Background: a stiff nylon plate lies across the palm in a hand-therapy device, and the gloved palm presses on it. Something soft is needed between them.

- The plate's face toward the hand is a shallow arch of 343 mm radius across the hand. x runs from the wrist axis to the fingers, z toward the thumb.
- Plate edge toward the wrist (x/z): 20/-40.5, 20/6, 27/21, 35.5/16.6, 40/24, 46.5/33. Toward the fingers: 63/33, 65/24, 67.5/15, 67.5/3, 59/-7, 59/-21, 50/-30, 50/-40.5.
- From about z = 28 the face curves up round the side of the hand.
- The gloved palm comes within about 2.5 mm of the plate.
- Grip presses up to 60 N through it.
- It must wipe clean between patients.
- 25 a year.

Sweat and disinfectant rule out felt or open foam here, since both soak them up. Closed-cell foam wipes clean, bends to a 343 mm arch by itself and can be laser cut flat, with no forming tool.

It is 2 mm thick. The palm comes within about 2.5 mm of the plate, so a thicker sheet would press on the hand before it grips anything. The load is mild: 60 N over some 2,500 mm² is 24 kPa.

Up to z = 24 the outline follows the plate's edge, with its corners rounded, so that no hard rim is left bare there toward the wrist or the fingers. On the thumb's side it stops at z = 29. There the plate begins to curve up round the hand, and a flat-cut sheet would lift or wrinkle. Between z = 24 and 29 the pad draws in from the edge, and leaves a sliver of plate bare, up to 2.3 mm wide toward the wrist and 0.9 mm toward the fingers. End corners at x = 43.6 and 63.9, in place of 46.5 and 63, would cover it.

The part in CadQuery (millimetres):

```python
"""Palm pad."""

import cadquery as cq

PALM_ARCH = ((22.5, -50), (17.5, 5), (20, 50))
PALM_PAD_T = 2
PALM_PAD_TOP = 29
PALM_REAR = [(20, -40.5, 2), (20, 6, 10), (27, 21, 1.5), (35.5, 16.6, 2), (40, 24, 10), (46.5, 33, 0)]  # x, z
PALM_FRONT = [(63, 33, 0), (65, 24, 10), (67.5, 15, 6), (67.5, 3, 6), (59, -7, 6), (59, -21, 6), (50, -30, 4), (50, -40.5, 1)]


def outline(corners):
    """A polygon; a corner's third number is its radius."""
    points = [(x, y) for x, y, _ in corners]
    sketch = cq.Sketch().polygon(points + points[:1])
    for x, y, radius in corners:
        if radius:
            sketch.vertices(cq.selectors.NearestToPointSelector((x, y, 0))).fillet(radius).reset()
    return sketch


PALM_ARC = cq.Edge.makeThreePointArc(*(cq.Vector(0, y, z) for y, z in PALM_ARCH))


def palm_layer(height):
    """All that lies more than so high over the palm plate's skin side."""
    center = PALM_ARC.arcCenter()
    return cq.Workplane("YZ", origin=(-10, center.y, center.z)).circle(PALM_ARC.radius() - height).extrude(90)


palm_plan = [(x, min(z, PALM_PAD_TOP), radius) for x, z, radius in PALM_REAR + PALM_FRONT]

result = (
    cq.Workplane("XZ")
    .placeSketch(outline(palm_plan))
    .extrude(-40)
    .intersect(palm_layer(-PALM_PAD_T))
    .cut(palm_layer(0))
)
```
